Robot fingertips touch things through this cap, and a sensor below must still feel it. Datum: the tip joint's axis, finger straight.

The metal tip is 18 mm wide and has a sloping flat on its gripping side. The flat runs from 3 mm forward, 7.8 mm up, to 5.2 mm back, 27 mm up. At its foot a level ledge runs forward, on the tip's two 2.3 mm cheeks only, with a 2.1 mm radius in the corner. Between the cheeks the metal is open up to 8.4 mm, and up to 14 mm over a width of 4.6 mm, where the module's lead goes in. On the flat sits a touch module, 9.6 mm wide and 14.4 mm long, centred 12 mm from the flat's upper end. Its curved crown is about 6 mm high at the lower end and 3 mm at the upper. The sensing film lies on that crown and must have no air gap over it.

The tip presses with 15 N on all sorts of lab objects, some oily. Neighbouring fingers are 21.5 mm apart. Four a hand, 2,000 a year.

Pressure has to reach the film without spreading far, so the skin over the module is thin, about 1.7 mm under the grooves and up to 2 mm between them. NBR stands oil and can be press-moulded in one piece, with a core that forms the pocket.

The pocket follows the module's crown but is set 0.3 mm too shallow. The rubber stretches when fitted and stays in contact, so that the film sees even a light touch. A moulded pocket 6 mm deep varies by some 0.15 mm and the glue lifts the rim by about 0.05 mm. Set only 0.1 mm too shallow, it could leave a gap of 0.1 mm; 0.3 mm keeps at least 0.1 mm of stretch, for 0.2 mm more skin over the film. Around the pocket the cap is solid down to the flat, and that rim is where it is bonded, except at the lower end, where it bridges the opening for the lead.

Outside, it continues the finger's 18 mm width and narrows to a rounded end 27 mm from the joint. Grooves run across the gripping face, 0.6 mm wide at 1.5 mm pitch. They are only 0.25 mm deep, to leave most of the skin's thickness over the film.

CAD program (FreeCAD, mm):

```python
"""Fingertip cap."""

import math
import FreeCAD as App
import Part
from FreeCAD import Vector

TIP_LENGTH = 27
RIB_PITCH, GROOVE, GROOVE_DEPTH, SKIN_PRELOAD = 1.5, 0.6, 0.25, 0.3  # preload: more than the pocket's moulding spread and the glue line together
TIP_ROWS = [(-5, 9, -9, 8.7, 4), (5, 9, -9.3, 8.5, 4), (12, 8.8, -9.2, 8.3, 3.3), (18, 8, -6.8, 8.1, 2.8), (23, 6.4, -2.8, 7.8, 2.4), (26, 3.7, 1.2, 7, 2.1), (27, 1.2, 3.6, 5.6, 2)]


def running_total(steps):
    run = [0]
    for step in steps:
        run.append(run[-1] + step)
    return run


def span_at(run, s):
    """Index of the last value in run that is not above s."""
    return sum(1 for r in run if r <= s) - 1


def even(rows, count):
    """Rows at even steps, on curves that pass through the given ones and never overshoot them."""
    steps = [math.hypot(b[0] - a[0], max(abs(v - u) for u, v in zip(a[1:4], b[1:4]))) for a, b in zip(rows, rows[1:])]
    rates = [[(v - u) / h for u, v in zip(a, b)] for a, b, h in zip(rows, rows[1:], steps)]
    slopes = [rates[0], *([2 * p * q / (p + q) if p * q > 0 else 0 for p, q in zip(a, b)] for a, b in zip(rates, rates[1:])), rates[-1]]
    run, out = running_total(steps), []
    for i in range(count):
        s = i * run[-1] / (count - 1)
        k = min(span_at(run, s), len(steps) - 1)
        t, h = (s - run[k]) / steps[k], steps[k]
        out.append([(1 + 2 * t) * (1 - t) ** 2 * a + t * (1 - t) ** 2 * h * p + t * t * (3 - 2 * t) * b + t * t * (t - 1) * h * q
                    for a, b, p, q in zip(rows[k], rows[k + 1], slopes[k], slopes[k + 1])])
    return out


def quarter(a, b, fullness, count):
    """Points on a quarter of a full ellipse from (a, 0) to (0, b), closer together where it bends."""
    fine = []
    for k in range(201):
        t = math.pi / 4 * (1 - math.cos(k * math.pi / 200))
        fine.append(complex(a * abs(math.cos(t)) ** (2 / fullness), b * math.sin(t) ** (2 / fullness)))
    chords = [q - p for p, q in zip(fine, fine[1:])]
    steps = []
    for before, c in zip([1j] + chords, chords):
        turn = c / before
        steps.append(abs(c) + a / 12 * abs(math.atan2(turn.imag, turn.real)))
    run = running_total(steps)
    points = []
    for k in range(count):
        s = run[-1] * k / count
        i = span_at(run, s)
        points.append(fine[i] + chords[i] * (s - run[i]) / (run[i + 1] - run[i]))
    return points + fine[-1:]


def skin(rows, grown=0.0, rings=16, points=6):
    """A smooth solid along z through rows (z, half width, front, back, widest y, fullness), grown along its normals."""
    grid = []
    for z, half, front, back, widest, fullness in even(rows, rings):
        side = [p.conjugate() for p in quarter(half, widest - front, fullness, points)][:0:-1] + quarter(half, back - widest, fullness, points)
        ring = [Vector(p.real, widest + p.imag, z) for p in side + [-p.conjugate() for p in side[-2:0:-1]]]
        grid.append(ring[2 * points:] + ring[:2 * points])
    wires = []
    for i, ring in enumerate(grid):
        rises = [b - a for a, b in zip(grid[max(i - 1, 0)], grid[min(i + 1, rings - 1)])]
        moved = []
        for k, p in enumerate(ring):
            normal = (ring[(k + 1) % len(ring)] - ring[k - 1]).cross(rises[k])
            normal.normalize()
            moved.append(p + normal * grown)
        if i in (0, rings - 1):
            moved = [Vector(p.x, p.y, moved[0].z) for p in moved]
        curve = Part.BSplineCurve()
        curve.interpolate(Points=moved, PeriodicFlag=True, Parameters=[float(k) for k in range(len(moved) + 1)])
        wires.append(Part.Wire([curve.toShape()]))
    return Part.makeLoft(wires, True, False, False, 8)


def tip_skin(grown=0.0):
    return skin([(z, a, front, back, (front + back) / 2, n) for z, a, front, back, n in TIP_ROWS], grown, 20, 5)


def cap_line(length):
    """Heel and toe of the flat on which a tip carries its sensor and cap."""
    return complex(-3, 7.8), complex(5.2, length)


def under_cap(length):
    heel, toe = cap_line(length)
    beyond = toe + (toe - heel) * 0.1
    way = (toe - heel) / abs(toe - heel)
    radius, half = 2.1, math.acos(-way.real) / 2
    reach = radius / math.tan(half)
    crown = heel + (way - 1) / abs(way - 1) * radius * (1 / math.sin(half) - 1)
    start, middle, end, top, corner, bottom = [
        Vector(-12, p.real, p.imag)
        for p in (heel - reach, crown, heel + way * reach, beyond, complex(-15, beyond.imag), complex(-15, heel.imag))
    ]
    arc = Part.Arc(start, middle, end).toShape()
    lines = [Part.LineSegment(a, b).toShape() for a, b in ((end, top), (top, corner), (corner, bottom), (bottom, start))]
    return Part.Face(Part.Wire([arc] + lines)).extrude(Vector(24, 0, 0))


def sensor_seat(length):
    heel, toe = cap_line(length)
    way = (toe - heel) / abs(toe - heel)
    middle = toe - way * 12
    tilt = math.degrees(math.atan2(way.imag, way.real))
    return App.Placement(Vector(0, middle.real, middle.imag), App.Rotation(Vector(1, 0, 0), tilt))


def rib_grooves(z0, z1):
    count = int((z1 - z0) / RIB_PITCH) + 1
    return Part.makeCompound([Part.makeBox(30, 40, GROOVE, Vector(-15, -20, z0 + k * RIB_PITCH)) for k in range(count)])


def make_tactile_array():
    """The film lies on the crown, its scanning board inside."""
    board = Part.makeBox(9.6, 14.4, 7, Vector(-4.8, -7.2, 0))
    board = board.makeFillet(2, [e for e in board.Edges if abs(e.Vertexes[0].Z - e.Vertexes[1].Z) > 1])

    y, z, radius = -4.5, -18.3, 24.4
    left, right = [Vector(-5, v, z + math.sqrt(radius ** 2 - (v - y) ** 2)) for v in (-8, 8)]
    arc = Part.Arc(left, Vector(-5, y, z + radius), right).toShape()
    base = Part.makePolygon([right, Vector(-5, 8, -1), Vector(-5, -8, -1), left])
    crown = Part.Face(Part.Wire([arc] + base.Edges)).extrude(Vector(10, 0, 0))

    module = board.common(crown)
    top = max(module.Faces, key=lambda f: f.CenterOfMass.z)
    return module.makeFillet(1.5, top.Edges)


length = TIP_LENGTH

grooves = rib_grooves(9.6, length - 3).cut(tip_skin(-GROOVE_DEPTH))

seat = sensor_seat(length) * App.Placement(Vector(0, 0, -SKIN_PRELOAD), App.Rotation())
sensor = make_tactile_array().transformed(seat.toMatrix())

cap = tip_skin().common(under_cap(length))
cap = cap.cut(grooves)
cap = cap.cut(sensor)

result = cap
Part.show(result)
```
